In a low processor cooler, two nuts pull down near the sides while the processor's lid pushes up in the middle. The soft copper base plate between them can't take the bending, so a bar across its top has to.

- Nuts at 34.3 mm either side of the middle, each pulling with 450 N. Flange 7.8 mm in diameter, shank 6 mm.
- The flanges must bear 1.0 mm above the base plate and be free to turn.
- The lid is 50 mm wide, centred under the bar, and pushes back through the plate.
- Fins start 9 mm in front of and behind the bar's centre line. Air must pass between them and the bar, and over it.
- A shroud lies 6.5 mm above the plate; its skirts are 78 mm apart.
- The bar stays on the plate when the nuts are off.
- 30,000 a year.

Bending settles the section. With the lid's push spread evenly, the moment at the middle is 450 x (34.3 - 12.5) = 9,810 N mm. A bar 10 mm wide and 4 mm high has a modulus of 26.7 mm³, so it sees 368 MPa. Bright-drawn C45 yields at about 500 MPa; soft mild steel would not hold. The section leaves 4 mm for air on each side and 2.5 mm above.

The bar is sawn to 77.5 mm from flat stock. A cutter then mills an 8.2 mm wide seat in from each end, down to a 1 mm floor, and a 6.5 mm hole clears the shank. The seats stop 30.2 mm from the middle, so the section is full where it crosses the lid's edge at 25 mm. Open ends let the cutter run out, and the round inner end is its own radius. Nickel plating lets the bar be soldered to the copper.

The part in CadQuery (millimetres):

```python
"""Cross bar."""

from math import copysign
import cadquery as cq

MIDDLE_NUTS = [(-34.3, 0), (34.3, 0)]  # the two nuts' axes
BAR_L, BAR_W, BAR_H, BAR_HOLE, BAR_SEAT_W = 77.5, 10, 4, 6.5, 8.2
WASHER_T = 1

# the nuts' seats, open to the ends
seats = (
    cq.Workplane("XY", origin=(0, 0, WASHER_T))
    .pushPoints([(x + copysign(BAR_W / 2, x), y) for x, y in MIDDLE_NUTS])
    .slot2D(BAR_W + BAR_SEAT_W, BAR_SEAT_W)
    .extrude(BAR_H)
)

bar = (
    cq.Workplane("XY")
    .box(BAR_L, BAR_W, BAR_H, centered=(True, True, False))
    .cut(seats)
    .faces("<Z")
    .workplane(origin=(0, 0, 0))
    .pushPoints(MIDDLE_NUTS)
    .hole(BAR_HOLE)
)

result = bar
```
